This piece holds a flat motor upright on a robot's hub plate, with the shaft level. The motor's shaft alone carries a swinging leg.

Datum: the motor's axis and its mounting face, with y up.

- Motor: seat 80 mm across, pilot 32 mm, three M5 threads 8.5 mm deep on a 64 mm circle, at 90°, 210° and 330°.
- Hub plate: top at y = −70, edge 84 mm long. From below it offers M4 clearance holes at x = −32, 0 and 32, and holes for 4 mm dowels at x = ±16, all 5 mm in front of the motor's face.
- The leg's bracket turns 11 mm in front of the motor's face, and nothing may touch it at work.
- A loose 5 mm homing pin must stand parallel to the shaft at (20.8, −39.5). For homing only, the bracket, 66 mm wide, is turned to −25° and leaned against it.
- Load: 3.7 kg hanging 91 mm beyond the face, and 3 N m about the shaft.
- Six a year, indoors.

With only 11 mm before the bracket, the plate is 10 mm thick and every screw head must be sunk. I mill it from 6061-T6, with the motor's face and pilot bore in one set-up so that they are square to each other.

The outline is 84 mm wide with a round top of 42 mm radius, which covers the motor's 80 mm seat. The M5 counterbores leave 2.8 mm of metal. An M5 × 10 then enters the motor by 7.2 mm of its 8.5 mm.

The foot has three M4 threads and two tight dowel holes at mid-thickness, with 3 mm of wall each side. The dowels fix the leg's position, and the screws only clamp. A reamed through hole takes the homing pin.

The leg's weight gives 3.7 × 9.81 × 0.091 = 3.3 N m. On an 84 × 10 mm foot that is about 2.4 MPa.

CAD program (FreeCAD, mm):

```python
"""Motor mount. The motor seats on z = 0; y is up."""

import math
import FreeCAD as App
import Part
from FreeCAD import Vector

HOME_SWING = -25
THREADS = {1.6: (0.35, 1.8, 3, 1.5, 3.3), 3: (0.5, 3.4, 5.5, 2.5, 6), 4: (0.7, 4.5, 7, 3, 7.5), 5: (0.8, 5.5, 8.5, 4, 9), 6: (1, 6.6, 10, 5, 11)}
LEAD = 0.3  # lead-in chamfer of fits
M4_DEEP = 9
SEAT = 0.01  # the seats of bearings and of the dowels' tight ends are this much under
RUN = 0.03  # reamers for holes in which a pin of stock size turns or slides are this much over
MOTOR_PILOT_D = 32
MOTOR_PCD = 64
MOUNT_W, MOUNT_T, MOUNT_H = 84, 10, 70
MOUNT_SCREWS, MOUNT_DOWELS, MOUNT_DOWEL_DEEP = (-32, 0, 32), (-16, 16), 9
MOTOR_SEAT = 2.8  # metal under the heads of the motor screws
BASE_W = 66  # the bracket's width
HOME_PIN, HOME_SWING_Y = (5, 30), -27  # the pin's diameter and length, and the y at which it touches the bracket's flank, with the bracket upright
HOME_HOLE_D = HOME_PIN[0] + RUN


def polar(r, angle):
    return r * math.cos(math.radians(angle)), r * math.sin(math.radians(angle))


MOUNT_HOLES = [polar(MOTOR_PCD / 2, a) for a in (90, 210, 330)]
MOUNT_HOME = tuple(App.Rotation(Vector(0, 0, 1), HOME_SWING).multVec(Vector((BASE_W + HOME_PIN[0]) / 2, HOME_SWING_Y, 0)))[:2]


def turned(*outline):
    """A solid of revolution about z from its outline (radius, z)."""
    points = [Vector(r, 0, z) for r, z in outline]
    section = Part.Face(Part.makePolygon(points + points[:1]))
    return section.revolve(Vector(0, 0, 0), Vector(0, 0, 1), 360)


def drill_point(d):
    return d / 2 / math.tan(math.radians(59))


def cut(piece, tool, places, into):
    """Takes a hole, drawn down from z = 0, out of the piece at each place, going the way `into`."""
    turn = App.Rotation(Vector(0, 0, -1), Vector(*into))
    return piece.cut([tool.transformed(App.Placement(Vector(*p), turn).toMatrix()) for p in places])


def fit_holes(piece, d, depth, places, into=(0, 0, -1), blind=False):
    """Reamed or bored holes with a lead-in; a blind one is drilled 1.5 deeper, a little under size."""
    mouth = [(0, 0), (d / 2 + LEAD, 0), (d / 2, -LEAD), (d / 2, -depth)]
    pilot = round(d - 0.2, 1)
    foot = [(pilot / 2, -depth), (pilot / 2, -depth - 1.5), (0, -depth - 1.5 - drill_point(pilot))] if blind else [(0, -depth)]
    return cut(piece, turned(*mouth, *foot), places, into)


def bearing_bores(piece, d, depth, places):
    """Through bores with a lead-in at both ends."""
    tool = turned((0, 0), (d / 2 + LEAD, 0), (d / 2, -LEAD), (d / 2, LEAD - depth), (d / 2 + LEAD, -depth), (0, -depth))
    return cut(piece, tool, places, (0, 0, -1))


def tapped_holes(piece, d, depth, places, into=(0, 0, -1)):
    """Blind threads, drilled three pitches deeper."""
    pitch = THREADS[d][0]
    core, deep = d - pitch, depth + 3 * pitch
    tool = turned((0, 0), (d / 2, 0), (d / 2, -depth), (core / 2, -depth), (core / 2, -deep), (0, -deep - drill_point(core)))
    return cut(piece, tool, places, into)


def screw_holes(piece, d, depth, sunk, places, into=(0, 0, -1)):
    """Clearance holes with a counterbore for a cap screw."""
    hole, head = THREADS[d][1] / 2, THREADS[d][4] / 2
    tool = turned((0, 0), (head, 0), (head, -sunk), (hole, -sunk), (hole, -depth), (0, -depth))
    return cut(piece, tool, places, into)


def at_z(points, z):
    return [(x, y, z) for x, y in points]


r = MOUNT_W / 2
top = Part.Arc(Vector(r, 0, 0), Vector(0, r, 0), Vector(-r, 0, 0)).toShape()
sides = Part.makePolygon([Vector(-r, 0, 0), Vector(-r, -MOUNT_H, 0), Vector(r, -MOUNT_H, 0), Vector(r, 0, 0)])
mount = Part.Face(Part.Wire([top] + sides.Edges)).extrude(Vector(0, 0, MOUNT_T))
mount = fit_holes(mount, MOTOR_PILOT_D, MOUNT_T, [(0, 0, 0)], (0, 0, 1))
mount = screw_holes(mount, 5, MOUNT_T, MOUNT_T - MOTOR_SEAT, at_z(MOUNT_HOLES, MOUNT_T))
mount = tapped_holes(mount, 4, M4_DEEP, [(x, -MOUNT_H, MOUNT_T / 2) for x in MOUNT_SCREWS], (0, 1, 0))
mount = fit_holes(mount, 4 - SEAT, MOUNT_DOWEL_DEEP, [(x, -MOUNT_H, MOUNT_T / 2) for x in MOUNT_DOWELS], (0, 1, 0), blind=True)
mount = bearing_bores(mount, HOME_HOLE_D, MOUNT_T, [(*MOUNT_HOME, MOUNT_T)])

result = mount
Part.show(result)
```
